A pool robot's dirt tray hangs from four latches, each in an upright channel in the end of the shell. This insert gives one latch its catch, closes the channel above it with a louvred face flush with the shell, and passes two 3.5 mm screws that hold the shell.

Measured outward (x) from the robot's middle and up (z) from the floor, the channel floor is at x 212 at z 93, leaning inward 0.6°, and is 43 mm wide there, widening evenly to 45 mm at its top. The shell's skin is at x 227, rounding over at 38 mm radius from z 166 to the channel's top at about z 196. The screws are on the centre line at z 104 and 126. The hook's underside rests at z 137, with its nose at x 217.6. Below z 122 the latch's cheeks leave 13 mm free each side of the centre, and a 3 mm pin crosses at x 219.5, z 116. Each latch carries about 20 N, or 40 N if only two share the load. It lives in pool water and sun; 8,000 are needed a year.

The catch must carry 40 N while the insert squeezes behind a pin and between two cheeks. I mould it in ASA, which stands sun and pool water, and part it at its back so that all pockets open outward.

A 2 mm back plate lies on the channel floor and takes both screws. Its ledge at z 137 reaches out to x 220.6, so the hook overlaps it by 3 mm. The ledge stands about 7 mm off the plate, so two 1.5 mm gussets carry it down past both screws. They stand 6.5 mm either side of the centre, which leaves room for the screw heads. Their sloping edge passes the pin with 1 mm to spare.

Below z 123 the plate is only 22 mm wide, 2 mm clear of each cheek. Above, it widens to 43 mm, which leaves a gap to the channel of 0.3 mm each side at z 124 and 1.1 mm at the top, and carries five fins 1.7 mm thick at a pitch of 6 mm under a solid top edge, all trimmed to the shell's curve.

CAD program (FreeCAD, mm):

```python
"""Louvre. Finned insert at the top of a latch channel; its ledge is the latch's catch."""

import FreeCAD as App
import Part
from FreeCAD import Vector
from math import radians, sqrt, tan

DRAFT = 0.6
CLEAR = {2.9: 3.2, 3.5: 3.9, 4: 4.5, 4.2: 4.6, 4.8: 5.3, 5: 5.5}
SEAM_Z = 93
END_X = 227
RIM_Z, RIM_CROWN, SHOULDER_R = 214, 1750, 38
CHANNEL_Y, CHANNEL_W, CHANNEL_X = 94.5, 43, 212
SHELL_SCREWS = [(CHANNEL_Y, 104), (CHANNEL_Y, 126)]  # behind each latch
EAR_TOP = 122
LATCH_W = 34
CATCH_X, CATCH_Z, NOSE_X = 220.6, 137, 217.6
LOUVRE_FOOT, LOUVRE_CHIN, LOUVRE_TOP, LOUVRE_T = 97, 145, 195, 2
LOUVRE_FINS, LOUVRE_FIRST, LOUVRE_PITCH, LOUVRE_FIN_T = 6, 160, 6, 1.7
GUSSET_Y, GUSSET_T, GUSSET_X = 6.5, 1.5, (215, 219)  # behind the latch, two gussets carry the ledge down past both screws; their edge at the foot and at the ledge


def lean(height, draft=DRAFT):
    """How far a drafted face moves over this height."""
    return abs(height) * tan(radians(draft))


def mirrored(half):
    """The corners of a right half, and those of the left half on the way back."""
    return [*half, *((-c[0], *c[1:]) for c in reversed(half) if c[0])]


def figure(corners):
    """A side view through corners (x, z)."""
    points = [Vector(x, -CHANNEL_W, z) for x, z in corners]
    return Part.Face(Part.makePolygon(points + points[:1]))


def across(face):
    """A side view drawn out over the width of the channel and beyond."""
    return face.extrude(Vector(0, 2 * CHANNEL_W, 0))


def oblong(length, width, at=(0, 0)):
    """The corners of a rectangle, counterclockwise."""
    y, z = at
    return [(y - length / 2, z - width / 2), (y + length / 2, z - width / 2), (y + length / 2, z + width / 2), (y - length / 2, z + width / 2)]


def prism(corners, x0, x1):
    """The counterclockwise corners (y, z) at x0, drawn out to x1 and narrowing by the draft on the way."""
    axis = Vector(1, 0, 0)
    points = [Vector(x0, y, z) for y, z in corners]
    inward = []  # normal of the side that starts at each corner
    for a, b in zip(points, points[1:] + points[:1]):
        normal = axis.cross(b - a)
        normal.normalize()
        inward.append(normal)
    inset = lean(x1 - x0)
    ends = []
    for k, point in enumerate(points):
        m, n = inward[k - 1], inward[k]
        ends.append(point + axis * (x1 - x0) + (m + n) * (inset / (1 + m.dot(n))))
    wires = [Part.makePolygon(p + p[:1]) for p in (points, ends)]
    return Part.makeLoft(wires, True, True)


def rim_outline():
    """The shell's lower part from the side: its drafted end and round shoulder."""
    high = END_X - lean(RIM_Z - SEAM_Z)
    low = RIM_Z - RIM_CROWN + sqrt(RIM_CROWN**2 - high**2)
    foot = Vector(END_X, -CHANNEL_W, SEAM_Z)
    up = Vector(high, -CHANNEL_W, low) - foot
    up.normalize()
    out = Vector(up.z, 0, -up.x)
    # the shoulder touches the end and the crown from inside
    crown = Vector(0, -CHANNEL_W, RIM_Z - RIM_CROWN)
    reach = (foot - crown).dot(out) - SHOULDER_R
    centre = crown + out * reach + up * sqrt((RIM_CROWN - SHOULDER_R)**2 - reach**2)
    radial = centre - crown
    radial.normalize()
    middle = out + radial
    middle.normalize()
    start, end = centre + out * SHOULDER_R, centre + radial * SHOULDER_R
    inner = Vector(end.x, -CHANNEL_W, SEAM_Z)
    return Part.Face(Part.Wire([
        Part.LineSegment(foot, start).toShape(),
        Part.Arc(start, centre + middle * SHOULDER_R, end).toShape(),
        Part.LineSegment(end, inner).toShape(),
        Part.LineSegment(inner, foot).toShape(),
    ]))


def channel_x(z):
    """Where the floor of a latch channel lies at this height."""
    return CHANNEL_X - lean(z - SEAM_Z)


back, front = channel_x, lambda z: channel_x(z) + LOUVRE_T
levels = [LOUVRE_FIRST + k * LOUVRE_PITCH for k in range(LOUVRE_FINS)]
section = [(back(LOUVRE_FOOT), LOUVRE_FOOT), (front(LOUVRE_FOOT), LOUVRE_FOOT), (front(CATCH_Z), CATCH_Z - 3.4), (CATCH_X - 1.2, CATCH_Z - 2.8), (CATCH_X, CATCH_Z - 1), (CATCH_X, CATCH_Z)]
section += [(NOSE_X, CATCH_Z), (NOSE_X, CATCH_Z + 1.2), (front(CATCH_Z), CATCH_Z + 1.5), (front(LOUVRE_CHIN), LOUVRE_CHIN), (END_X, LOUVRE_FIRST - LOUVRE_FIN_T / 2), (END_X, LOUVRE_TOP), (back(LOUVRE_TOP), LOUVRE_TOP)]
gaps = [(LOUVRE_CHIN - 1, levels[0]), *zip(levels, levels[1:])]
toe, ledge, root = LOUVRE_FOOT + 1, CATCH_Z - 2, CHANNEL_X + 1

gusset_side = across(figure([(root, LOUVRE_FOOT), (GUSSET_X[0], LOUVRE_FOOT), (GUSSET_X[1], ledge), (root, ledge)]))
gussets = [prism(oblong(GUSSET_T, ledge - toe, (y, (toe + ledge) / 2)), root, CATCH_X).common(gusset_side) for y in (-GUSSET_Y, GUSSET_Y)]

part = across(figure(section)).multiFuse(gussets).removeSplitter()
part = part.common(across(rim_outline()))

# narrow below, between the latch's cheeks
plan = mirrored([(LATCH_W / 2 - 6, LOUVRE_FOOT - 1), (LATCH_W / 2 - 6, EAR_TOP + 1), (CHANNEL_W / 2, EAR_TOP + 2), (CHANNEL_W / 2, LOUVRE_TOP + 1)])
part = part.common(prism(plan, CHANNEL_X - 2, END_X))

for low, high in gaps:
    part = part.cut(prism(oblong(CHANNEL_W - 2 * LOUVRE_T, high - low - LOUVRE_FIN_T, (0, (low + high) / 2)), END_X, front(low)))
for _, z in SHELL_SCREWS:
    part = part.cut(Part.makeCylinder(CLEAR[3.5] / 2, 5, Vector(CHANNEL_X - 2, 0, z), Vector(1, 0, 0)))

result = part.removeSplitter()
Part.show(result)
```
